- Thumb-side half of a selfie stick's handle. It carries rod and boards.
- Datum: foot of the handle, on the rod's axis. Sizes in mm.
- Back half: seam on the axis plane; four 1.7 tapping screws, 10.6 to each side at 44 and 147, reach 4.5 past it.
- Tube: 17.2 across, from 38.3 to 163, with a groove 1.8 deep facing forward. Beads 0.45 high at 42.2 to 43.7 and 44.3 to 45.8 locate it. It is the largest of the rod's five tubes; the others slide in it, their tails down to 36.5.
- Rubber cover: needs a body 25.7 wide, reaching 14.1 forward.
- Panel: 20.3 x 35.3, centred at 123, seated 13 forward. Its clips hook 8 forward, 9.25 to each side, at 111 and 135.
- Button board: 14.4 x 22, from 108.3 up, back 11.7 forward; one screw, 5.2 right at 127.3.
- Main board: front face 7.5 forward, screws 6.9 to each side at 31.5.
- Wires: three, 0.8 thick, from board to board, 9.8 forward and 4 to 6 left.
- End cap: below 12.5, with side barbs 6.4 wide at 22 to 24.4.
- Load: 2.5 N m from the tube.
- 200,000 a year.

Everything this half holds can be reached from the seam or from the front, so a straight-pull ABS moulding with 1.3 mm walls does the job. Five ribs, 1.2 mm thick, cradle the tube at 44, 96, 118.3, 127.3 and 147 mm; those at 118.3 and 127.3 also carry the button board. All five bores are 0.03 mm tight on the radius and keyed to the groove, so the tube can't turn. The lowest rib sits between the two beads and fixes the tube lengthwise. With the outer ribs 103 mm apart, 2.5 N m becomes about 25 N on each.

The panel rests on a flat frame round a window of 18.5 x 33.5 mm, through which the button board is fitted from outside. Two lugs 14.6 mm apart keep that board from turning on its single screw into the way of the panel's clips. Pilot holes of 1.35 mm take the screws, and four lips 1.2 mm high reach across the seam to line up the halves. Windows in the side walls catch the end cap's barbs.

CAD program (CadQuery, mm):

```python
"""Front shell."""

import math
import cadquery as cq

DRAFT, LONG_DRAFT = 1, 0.55
TUBE_D = 17.2
GROOVE_DEPTH, GROOVE_R, GROOVE_FLANK, SHOULDER_R = 1.8, 0.6, 21, 0.6  # the flanks of two tubes run 0.04 apart
NECK, NECK_LAND = 0.5, 1  # each mouth is swaged on a mandrel, 0.05 clear of the tube inside
BEAD, BEAD_CREST = 0.45, 0.6
CURL, CURL_LAND = 0.7, 0.3  # each tail is rolled in after fitting, and the next one lands in its cone
ROD_FLOOR, ROD_TAIL, ROD_TOP = 36, 38.3, 163
SQUARING = math.tan(math.radians(22.5))  # how far a 45 degree step shifts along the tube for each mm of wall
TUBE_LENGTH = ROD_TOP - ROD_TAIL
HALF, FRONT, BACK, HANDLE_TOP, MOUTH_D = 13.75, -15, 12.5, 161.3, 18.2
SIDE_SAG, FRONT_SAG, BACK_SAG, FRONT_R, BACK_R = 1.2, 1.2, 2, 5, 7
TOP_SLOPE = 31
GRIP_T = 0.9
SHELL_WALL, RIB_T, RIB_Z, CRADLE_PRESS = 1.3, 1.2, (44, 96, 147), 0.03
LIP_T, LIP_L, LIP_H, LIP_Z = 1, 5, 1.2, (70, 130)
PILOT_D = 1.35
BOSS_D = 3.8
SHELL_SCREWS = [(s * 10.6, z) for s in (1, -1) for z in RIB_Z[::2]]
SHELL_PILOT = 5.2
BOARD_SCREW_L = 5
BOARD_PILOT = 4.6
LIP_X = HALF - GRIP_T - SHELL_WALL
LIPS = [(s * (LIP_X - LIP_T / 2 - 0.1), z) for s in (1, -1) for z in LIP_Z]
WIRE_X, WIRE_WAY, FLOOR_Z = -5, 3.6, ROD_FLOOR - RIB_T / 2 - 0.09
CAP_TOP = 12.5
BARB_W = 6.4
BARB_Z = 22
BARB_H = 2.4
BARB_PLAY = 0.2
PANEL_W = 20.3
PANEL_L = 35.3
PANEL_R = 2.5
PANEL_Z = 123
PANEL_SEAT = -13
PANEL_LIP = 0.9
CLIP_W = 4
CLIP_Z = (111, 135)
CATCH_Y = -8
CATCH_X = PANEL_W / 2 - PANEL_LIP
BUTTON_Z = 118.3
MAIN_Y = -7.5
MAIN_Z = 5.9
MAIN_HOLES = [(s * 6.9, 25.6) for s in (1, -1)]
KEY_W = 14.4
KEY_Y = -11.7
KEY_HOLE = (5.2, 9)
KEY_SCREW = (KEY_HOLE[0], BUTTON_Z + KEY_HOLE[1])
KEY_LUG_L, KEY_LUG_Z, KEY_PLAY = 2, 115, 0.1  # two lugs keep the board from turning on its screw into the way of the panel's clips


def sin(a):
    return math.sin(math.radians(a))


def cos(a):
    return math.cos(math.radians(a))


def tan(a):
    return math.tan(math.radians(a))


def facing(y):
    """The upright plane at y, looking toward the button side: sketch x and y are x and z."""
    return cq.Workplane("XZ", origin=(0, y, 0))


def rect(w, h):
    return lambda out: cq.Sketch().rect(w + 2 * out, h + 2 * out)


def circle(d):
    return lambda out: cq.Sketch().circle(d / 2 + out)


def drafted(plane, points, outline, length, taper):
    """A bar with sharp drafted corners at each point of the plane; outline(out) draws its section, out wider all round."""
    end = outline(-length * tan(taper)).moved(cq.Location((0, 0, length)))
    bar = cq.Workplane().placeSketch(outline(0), end).loft(ruled=True).val()
    return plane.pushPoints(points).eachpoint(lambda loc: bar.moved(loc), True)


def grooved(d, z, inset=0, neck=0):
    """A tube's outline at height z, or what lies inset inside it; neck draws the round part in, but not the groove."""
    bottom = d / 2 - GROOVE_DEPTH + GROOVE_R
    turn = GROOVE_FLANK - math.degrees(math.asin((bottom * sin(GROOVE_FLANK) - GROOVE_R - SHOULDER_R) / (d / 2 - neck - SHOULDER_R)))
    r, shoulder, groove = d / 2 - neck - inset, SHOULDER_R - inset, GROOVE_R + inset
    out, flank = cq.Vector(sin(turn), -cos(turn)), cq.Vector(-cos(GROOVE_FLANK), -sin(GROOVE_FLANK))
    centre = out * (r - shoulder)
    right = [
        centre + out * shoulder,
        centre + (out + flank).normalized() * shoulder,
        centre + flank * shoulder,
        cq.Vector(0, -bottom) - flank * groove,
    ]
    right = [(p.x, p.y) for p in right]
    left = [(-x, y) for x, y in right]
    return (
        cq.Workplane(origin=(0, 0, z))
        .moveTo(*left[0])
        .threePointArc((0, r), right[0])
        .threePointArc(right[1], right[2])
        .lineTo(*right[3])
        .threePointArc((0, groove - bottom), left[3])
        .lineTo(*left[2])
        .threePointArc(left[1], left[0])
        .close()
        .val()
    )


def stepped(d, inset, length, steps, start=0):
    """That outline as a bar whose round part steps at 45 degrees; steps: (height, how far out). Their radii are left off"""
    rows = [(0, start)]
    for z, out in steps:
        rise = out - rows[-1][1]
        z += math.copysign(inset * SQUARING, rise)
        rows += [(z, rows[-1][1]), (z + abs(rise), out)]
    rows.append((length, rows[-1][1]))
    return cq.Workplane(obj=cq.Solid.makeLoft([grooved(d, z, inset, -out) for z, out in rows], True))


def tube_form(inset):
    """The largest tube as a solid bar: rolled-in tail, neck, and a bead each side of the handle's lowest cradle"""
    span = 2 * BEAD + BEAD_CREST
    bead = lambda z: [(z, BEAD), (z + BEAD + BEAD_CREST, 0)]
    cradle = RIB_Z[0] - ROD_TAIL
    steps = [(CURL_LAND, 0), *bead(cradle - RIB_T / 4 - span), *bead(cradle + RIB_T / 4)]
    return stepped(TUBE_D, inset, TUBE_LENGTH, [*steps, (TUBE_LENGTH - NECK_LAND - NECK, -NECK)], -CURL)


def handle_outline(inset):
    """What lies inset inside the grip's section."""
    side_x = lambda y: HALF - SIDE_SAG * (y / FRONT) ** 2
    fy, by = FRONT + FRONT_SAG, BACK - BACK_SAG
    wire = (
        cq.Workplane()
        .moveTo(-side_x(fy), fy)
        .threePointArc((0, FRONT), (side_x(fy), fy))
        .threePointArc((HALF, 0), (side_x(by), by))
        .threePointArc((0, BACK), (-side_x(by), by))
        .threePointArc((-HALF, 0), (-side_x(fy), fy))
        .close()
        .val()
    )
    face = cq.Face.makeFromWires(wire)
    face = face.fillet2D(FRONT_R, [v for v in face.Vertices() if v.Y < 0])
    face = face.fillet2D(BACK_R, [v for v in face.Vertices() if v.Y > 0])
    return face.outerWire().offset2D(-inset)[0]


def above_roof(drop=0):
    """All that lies over the handle's top, which slopes down toward the button."""
    return (
        cq.Workplane("YZ", origin=(0, 0, HANDLE_TOP - drop))
        .polyline([(-20, -20 * tan(TOP_SLOPE)), (0, 0), (20, -20 * tan(DRAFT)), (20, 20), (-20, 20)])
        .close()
        .extrude(20, both=True)
    )


def shell_body(wall=0):
    """Both shells as one lump; with wall, the room inside them."""
    return (
        cq.Workplane(obj=handle_outline(GRIP_T + wall))
        .toPending()
        .extrude(HANDLE_TOP)
        .translate((0, 0, CAP_TOP - wall))
        .cut(above_roof(wall))
    )


def panel_outline(inset=0):
    return (
        cq.Sketch()
        .rect(PANEL_W - 2 * inset, PANEL_L - 2 * inset)
        .vertices()
        .fillet(max(PANEL_R - inset, 0.6))
        .reset()
        .moved(cq.Location((0, PANEL_Z, 0)))
    )


def half_shell():
    """Wall, cradles keyed to the groove, the rod's floor, screw posts and windows for the cap's barbs."""
    plane, depth = facing(0), -FRONT
    rib_z = [FLOOR_Z, *RIB_Z, BUTTON_Z, KEY_SCREW[1]]
    posts = [(x + math.copysign(1, x), z) for x, z in SHELL_SCREWS]
    lip_pads = [(x + math.copysign(LIP_T / 2, x), z) for x, z in LIPS]
    catches = [(s * (CATCH_X + 2), z) for s in (1, -1) for z in CLIP_Z]
    ribs = (
        cq.Workplane()
        .add(drafted(plane, [(0, z) for z in rib_z], rect(2 * HALF, RIB_T), depth, -LONG_DRAFT))
        .combine()
        .union(drafted(plane, posts, lambda out: cq.Sketch().slot(2, BOSS_D + 2 * out), depth, -LONG_DRAFT))
        .union(drafted(plane, lip_pads, rect(2 * LIP_T, LIP_L), depth, -LONG_DRAFT))
        # catches for the panel's clips
        .union(drafted(facing(CATCH_Y), catches, rect(3.9, CLIP_W + 1), depth, -LONG_DRAFT))
        # boss for the button board
        .union(drafted(facing(KEY_Y + BOARD_SCREW_L), [KEY_SCREW], circle(BOSS_D), depth, -LONG_DRAFT))
        # frame under the panel's seat
        .union(facing(KEY_Y).placeSketch(panel_outline(-1.5)).extrude(depth))
    )
    return (
        shell_body()
        .edges("%ELLIPSE")
        .fillet(0.5)
        .cut(shell_body(SHELL_WALL).cut(ribs))
        .cut(tube_form(CRADLE_PRESS).translate((0, 0, ROD_TAIL)))
        .cut(cq.Workplane(origin=(0, 0, HANDLE_TOP)).cylinder(2 * (HANDLE_TOP - RIB_Z[-1] - 4), MOUTH_D / 2))
        .cut(
            cq.Workplane(origin=(0, 0, BARB_Z + BARB_H / 2))
            .box(2 * HALF, BARB_W + BARB_PLAY, BARB_H + 2 * BARB_PLAY)
        )
        .intersect(plane.rect(4 * HALF, 4 * HANDLE_TOP).extrude(2 * depth))
    )


shell = half_shell()

# lips that reach across the seam
seam = cq.Workplane(cq.Plane(origin=(0, 0, 0), xDir=(-1, 0, 0), normal=(0, 1, 0)))
shell = shell.union(drafted(seam, LIPS, rect(LIP_T, LIP_L), LIP_H, 2 * DRAFT))

shell = shell.cut(drafted(facing(0), SHELL_SCREWS, circle(PILOT_D), SHELL_PILOT, LONG_DRAFT))
shell = shell.cut(facing(PANEL_SEAT).placeSketch(panel_outline(-0.15)).extrude(2))

# window, with a lug at each edge of the button board
lugs = [(s * (KEY_W / 2 + KEY_PLAY + 2), KEY_LUG_Z) for s in (1, -1)]
window = drafted(facing(KEY_Y), [(0, 0)], lambda out: panel_outline(PANEL_LIP - out), 5, -DRAFT)
shell = shell.cut(window.cut(drafted(facing(KEY_Y), lugs, rect(4, KEY_LUG_L), 5, DRAFT)))
shell = shell.cut(facing(KEY_Y).pushPoints([KEY_SCREW]).circle(PILOT_D / 2).extrude(KEY_Y))

# way for the wires
wire_ways = [(WIRE_X, z) for z in (FLOOR_Z, *RIB_Z[:2])]
shell = shell.cut(
    drafted(facing(0), wire_ways, rect(WIRE_WAY, 2 * RIB_T), -FRONT - GRIP_T - SHELL_WALL - 0.6, DRAFT)
)

# bosses and rests for the main board
bosses = [(-u, MAIN_Z + v) for u, v in MAIN_HOLES]
rests = [(-u, CAP_TOP + 2) for u, v in MAIN_HOLES]
shell = (
    shell.union(drafted(facing(MAIN_Y), bosses, circle(BOSS_D), 5.5, -DRAFT))
    .union(drafted(facing(MAIN_Y), rests, rect(RIB_T, 3), 5.5, -DRAFT))
    .cut(drafted(facing(MAIN_Y), bosses, circle(PILOT_D), BOARD_PILOT, LONG_DRAFT))
)

result = shell
```
